Air leaves a washing drone's electronics room through seven slots in each side wall, and spray must not come in the same way. Each slot is 12 mm wide and 7 mm high; they are stacked at a 9 mm pitch in a column that leans 5°, about 61 mm long overall, and the wall behind them is flat up to about 1 mm ahead of the slots, where it starts to round toward the nose with a 6 mm inside radius. Design what covers one column from inside, letting the air from a small 30 mm fan through. It stays in place for the life of the aircraft, outdoors and often wet, and we need 2,000 a year.

Air has to pass while drops are caught, so the material is open-cell foam. A fine mesh would need a frame to hold it flat. The foam must be reticulated polyether polyurethane: the polyester grade breaks down in lasting damp, and foam that isn't reticulated chokes a small fan.

One strip covers the whole column: 18 x 66 mm, which leaves over 2 mm of foam beside the slots and 2 mm past the end ones. That border is where it is glued to the wall. The cut can be 0.5 mm out and the placing by hand 1 mm, so a strip 15 mm wide, with only about 1 mm beside the slots, could leave a slot's edge bare by 0.5 mm. The front edge lies up to 2 mm onto the rounded corner, where the wall curves inward by only 0.3 mm and the foam follows it. The strip is mounted at the column's own 5° lean, so it can stay a plain rectangle.

It is 3 mm thick and die-cut from sheet, with 2 mm corner radii that give a peeling edge no sharp point to start from. How well it stops a direct jet has to be tested, since foam slows water but doesn't seal.

CAD program (build123d, mm):

```python
"""Vent filter."""

from build123d import *

FILTER = (18, 66, 3)
HERE = Location()


def outline(points, radius=0):
    """A sketch of a closed outline, with rounded corners if asked."""
    area = sum(a[0] * b[1] - b[0] * a[1] for a, b in zip(points, [*points[1:], points[0]]))
    with BuildSketch() as sketch:
        Polygon(*(points if area > 0 else points[::-1]), align=None)
        if radius:
            fillet(sketch.vertices(), radius)
    return sketch.sketch


def oblong(length, width, radius=0, x=0, y=0):
    return outline([(x + i * length / 2, y + j * width / 2) for i, j in ((-1, -1), (1, -1), (1, 1), (-1, 1))], radius)


def raise_sketch(sketch, z0, z1, at=HERE, mode=Mode.ADD, taper=0):
    """Extrudes a sketch from z0 to z1 of a place."""
    return extrude(at * Pos(0, 0, z0) * sketch, abs(z1 - z0), dir=Plane(at).z_dir * (1 if z1 > z0 else -1), taper=taper, mode=mode)


with BuildPart() as foam:
    raise_sketch(oblong(*FILTER[:2], 2), 0, FILTER[2])

result = foam.part
```
